Light beams watch both sides of the pallet on our crane's carriage for overhang. Each beam ends at a small reflector on the end of a cross tube, and that tube end needs closing in a way that holds the reflector. The tube is 150 mm wide and 200 mm high outside, with a 5 mm wall and 10 mm outer corners. It ends 620 mm from the aisle's middle. The beam meets the reflector 635 mm out, at the centre of the tube's end. The reflector is 20 mm long and has an M6 stud of 14 mm. Nothing else may stand past 630 mm. All four tube ends of a carriage get the same closure, though only two carry reflectors: 400 a year. The carriage is welded and painted.

The tube's end must be closed and must offer one M6 thread at its centre. A single welded plate of S235 does both.

I make it 5 mm thick, the same as the tube's wall. Its outer face then lies 625 mm out, so the 20 mm reflector spans 625 to 645 mm and the beam meets its middle. Five millimetres also gives five turns of M6 thread, plenty for a reflector of a few grams, and the stud's end has free room in the tube.

The outline is 150 x 200 mm with 10 mm corners, flush with the tube. The laser cuts it and tumbling breaks the edges. The thread is tapped after welding and masked for painting. Making all four alike costs two unused threads and saves a second part number.

CAD program (OpenSCAD, mm):

```openscad
// Cross cap.

$fn = 96;

SIDE_L = 150;
SIDE_WALL = 5;
CROSS_H = 200;
CAP_T = 5;

corner = 2 * SIDE_WALL;
hole_d = 6;
eps = 0.01;

// A flat plate, centred on the origin, with rounded corners.
module blank(length, width, thickness, corner) {
    linear_extrude(thickness)
        offset(r = corner)
            square([length - 2 * corner, width - 2 * corner], center = true);
}

difference() {
    blank(SIDE_L, CROSS_H, CAP_T, corner);
    translate([0, 0, -eps])
        cylinder(d = hole_d, h = CAP_T + 2 * eps);
}
```
